Pulling a strap rearward must lift a latch inside a cable plug. This part turns the one motion into the other. The datum is its pivot axis, which runs across the plug; x is forward, z up, y from the centre plane, in mm.

- Pivot seats: 1.6 bore, in side walls from y 5.75 to 6.97, split at z 0.
- Latch ears: y 3.5 to 5.6 each side, undersides sloping up forward at 25°, at z 0.35 where x is 3.0. They need 1.2 of lift.
- Swing: 28°, then the housing's edge at x -2.0, z 3.7 stops a flat back at x 0.
- Between the ears, a fixed saddle 6.4 wide carries the cable core.
- Strap: 8.2 x 0.7, with a 1.8 round bead in front and barbs 9.2 wide, 3.0 behind the bead's centre. It runs above a floor at z 3.7.
- Pull up to 20 N, straight through the swing.
- 400,000 pieces a year.

A bell crank astride the saddle does this in one piece. Two cheeks 2.1 mm thick stand 6.9 mm apart, joined by a bar that rises out of the housing. It is a zinc die casting, nickel plated over copper, parted at its flat back. That lets the core form the slot; only the toes' sloping tops need slides.

The strap pulls about 4.8 mm above the axis and the rounded toes lift about 2.5 mm ahead of it. That halves the latch force at the strap, and 28° gives the 1.2 mm of lift for 2.5 mm of pull. The toes lie near the axis's height, where they hardly rub on the ears.

The slot is 8.8 x 1.2 mm at its mouth, so the bead cannot pass. Its roof rises rearward at 32°, more than the swing, so the strap stays straight. The bar is 1.6 mm thick, which fits between bead and barbs. Pivots of 1.4 mm span 13.6.

The model, in build123d:

```python
"""Release lever. A bell crank astride the cable core: the strap pulls its bar back and its toes lift the latch.

The origin here lies 5.9 ahead of the pivot axis and 4.1 below it; x is forward and z up.
"""

from math import radians, tan
from build123d import *

SEAM = 4.1
DRAFT = 1
BLOCK_TOP = 9.1
POCKET_Z = 7.8
EAR_SLOPE = 25
PIVOT_X, PIVOT_D, PIVOT_SPAN, SWING = -5.9, 1.4, 13.6, 28
LEVER_W, BAR_T, BAR_TOP, CHEEK_L = 11.1, 1.6, 11.2, 2.4
SLOT_W, SLOT_H, SLOT_Z, SLOT_FLARE = 8.8, 1.2, 9, SWING + 4
CHEEK_T, BAR_BOTTOM, SOLE_Z = 2.1, 7.2, 2.4
TOE_L, TOE_H, TOE_R, TOE_Z = 3, 1.35, 0.5, SEAM + 0.3  # at the pivots' height, where the toes hardly rub
SIDES = (1, -1)


def instep(x):
    """A point of the sloping top of the lever's toes, x ahead of the pivots."""
    return x, TOE_Z - (TOE_L - x) * tan(radians(EAR_SLOPE))


def tab_slot():
    """The lever's slot. Its roof rises to the rear, so that the strap stays straight as the lever swings."""
    with BuildPart(mode=Mode.PRIVATE) as slot:
        with BuildSketch(Plane.XZ):
            with Locations((PIVOT_X, SLOT_Z - SLOT_H / 2)):
                Polygon((0, 0), (BAR_T, 0), (BAR_T, SLOT_H), (0, SLOT_H + BAR_T * tan(radians(SLOT_FLARE))), align=None)
        extrude(amount=SLOT_W / 2, both=True)
    return slot.part


back = Plane.YZ.offset(PIVOT_X)
with BuildPart() as lever:
    with BuildSketch(back):
        with Locations(*[(side * (LEVER_W - CHEEK_T) / 2, SOLE_Z) for side in SIDES]):
            Rectangle(CHEEK_T, BLOCK_TOP - SOLE_Z, align=(Align.CENTER, Align.MIN))
    extrude(amount=TOE_L, taper=DRAFT)
    with BuildSketch(Plane.XZ) as profile:
        with Locations((PIVOT_X, 0)):
            Polygon((0, SOLE_Z), (TOE_L, TOE_Z - TOE_H), instep(TOE_L), instep(BAR_T), (BAR_T, BAR_BOTTOM - 0.2),
                    (CHEEK_L, BAR_BOTTOM + 0.2), (CHEEK_L, BLOCK_TOP), (0, BLOCK_TOP), align=None)
        fillet(profile.vertices().group_by(Axis.X)[-1], TOE_R)
        fillet(profile.vertices().group_by(Axis.X)[1], 0.2)
    extrude(amount=LEVER_W, both=True, mode=Mode.INTERSECT)
    with BuildSketch(back):
        with Locations((0, BAR_BOTTOM)):
            Rectangle(LEVER_W, BAR_TOP - BAR_BOTTOM, align=(Align.CENTER, Align.MIN))
    extrude(amount=BAR_T, taper=DRAFT)
    fillet(lever.edges().filter_by(Axis.Y).sort_by(Axis.Z)[-2], 1)
    add(tab_slot(), mode=Mode.SUBTRACT)
    with Locations((PIVOT_X + BAR_T, 0, POCKET_Z)):  # room for the bead
        Box(CHEEK_L, SLOT_W, BAR_TOP, align=(Align.MIN, Align.CENTER, Align.MIN), mode=Mode.SUBTRACT)
    inner = LEVER_W / 2 - CHEEK_T + 0.1
    for side in SIDES:
        with BuildSketch(Plane.XZ.offset(side * inner)):
            with Locations((PIVOT_X, SEAM)):
                Circle(PIVOT_D / 2)
        extrude(amount=side * (PIVOT_SPAN / 2 - inner))

result = lever.part
```
